This is the bottom half of the case of a 1.9 kg mains-powered bench pump, and it carries the pump on four glued feet of 16 mm at x = ±33, y = ±54 mm (x from the centre line, y from mid-length, z up from the shell's underside). An upper shell, 90 mm wide with 2.5 mm side walls, stands on it at z = 33; end caps close it at y = ±68, each held by 2.9 mm tapping screws at x = ±40, z = 16, with locating ribs on the floor out to x = ±31.75; M4 press-in studs stand at (20, −25) for the earth and at (±26.5, 49.5) for a motor bracket that reaches to x = ±32. Mains leads of 2 mm must run lengthwise on both sides, clear of the bracket, the outside is wiped with ethanol, and 5,000 are needed a year.

Everything but the studs is the same along the whole length, so the shell is a 6063-T6 extrusion, sawn to 136 mm. It is metal, so it can be earthed at its stud.

- **Walls** are 2.5 mm, to match the upper shell.
- **Seam:** a 1.5 mm lip stands 3 mm above it, 0.5 mm inside the upper wall, and covers the joint.
- **Cap screws** cut their thread in ports with a 2.3 mm bore that run the full length. A 1.3 mm slit opens each port inward, so the die needs no closed hollow.
- **Leads:** a rib 8 mm high at x = 33.5 to 35 on each side leaves a duct 7.5 mm wide against the wall, and clears the bracket by 1.5 mm.

Only three 4 mm holes are drilled. Powder coat resists the wiping; the stud seats are masked so that the earth makes contact.

CAD program (build123d, mm):

```python
"""Lower shell. z = 0 is the bench under the feet, 3 mm below the shell's underside."""

from build123d import *

WIDTH, SHELL_L, FLOOR, SEAM, TOP, WALL, CORNER = 90, 136, 3, 36, 106, 2.5, 2.5
HEIGHT, MIDDLE = TOP - FLOOR, (TOP + FLOOR) / 2
CAP_SCREW_X, CAP_SCREW_Z = 40, (19, 89)
PORT_D, PORT_BORE, PORT_SLIT = 6.4, 2.3, 1.3  # screw ports along the shells
LAP_T, LAP_H, LAP_PLAY = 1.5, 3, 0.5  # the lower shell laps inside the upper
ROOF_T, CABLE_RIB_X, CABLE_RIB = 3, 33.5, (1.5, 8)  # a rib along each side of the floor makes a duct for the leads
FLOOR_STUD = (20, -25)
HEAD_Y = -34.5
CASE_L = 46
STACK_END = 50
BRACKET_X = 26.5
BRACKET_Y = 11
BRACKET_FACE = HEAD_Y + CASE_L / 2 + STACK_END
UP = (Align.CENTER, Align.CENTER, Align.MIN)
FLOOR_STUDS = [FLOOR_STUD, *((side * BRACKET_X, BRACKET_FACE + BRACKET_Y) for side in (-1, 1))]


def shell_room(play=0):
    with BuildSketch() as room:
        with Locations((0, FLOOR + WALL + play)):
            RectangleRounded(WIDTH - 2 * (WALL + play), HEIGHT - WALL - ROOF_T - 2 * play, 1, align=(Align.CENTER, Align.MIN))
    return room.sketch


def shell_section(upper):
    with BuildSketch() as section:
        with Locations((0, MIDDLE)):
            RectangleRounded(WIDTH, HEIGHT, CORNER)
        add(shell_room(), mode=Mode.SUBTRACT)
        split(bisect_by=Plane.XZ.offset(-SEAM), keep=Keep.BOTTOM if upper else Keep.TOP)
        fillet([v for v in section.vertices() if abs(v.Y - SEAM) < 0.01 and abs(v.X) > WIDTH / 2 - 0.01], 0.5)
        with Locations((CAP_SCREW_X, CAP_SCREW_Z[upper])):
            Circle(PORT_D / 2)
            Rectangle(PORT_D / 2, PORT_D, align=(Align.MIN, Align.CENTER))
            Circle(PORT_BORE / 2, mode=Mode.SUBTRACT)
            Rectangle(PORT_D, PORT_SLIT, align=(Align.MAX, Align.CENTER), mode=Mode.SUBTRACT)
        if not upper:
            with Locations((WIDTH / 2 - WALL - LAP_PLAY - LAP_T, SEAM)):
                Rectangle(LAP_T, 2 * LAP_H, align=(Align.MIN, Align.CENTER))
                Rectangle(LAP_T + LAP_PLAY, LAP_H, align=(Align.MIN, Align.MAX))
            with Locations((CABLE_RIB_X, FLOOR)):
                RectangleRounded(CABLE_RIB[0], WALL + CABLE_RIB[1], 0.6, align=(Align.MIN, Align.MIN))
        split(bisect_by=Plane.YZ)
        mirror(about=Plane.YZ)
    return section.sketch


with BuildPart() as shell:
    with BuildSketch(Plane.XZ):
        add(shell_section(False))
    extrude(amount=SHELL_L / 2, both=True)
    with Locations([(x, y, FLOOR) for x, y in FLOOR_STUDS]):
        Cylinder(2, WALL, align=UP, mode=Mode.SUBTRACT)

result = shell.part
```
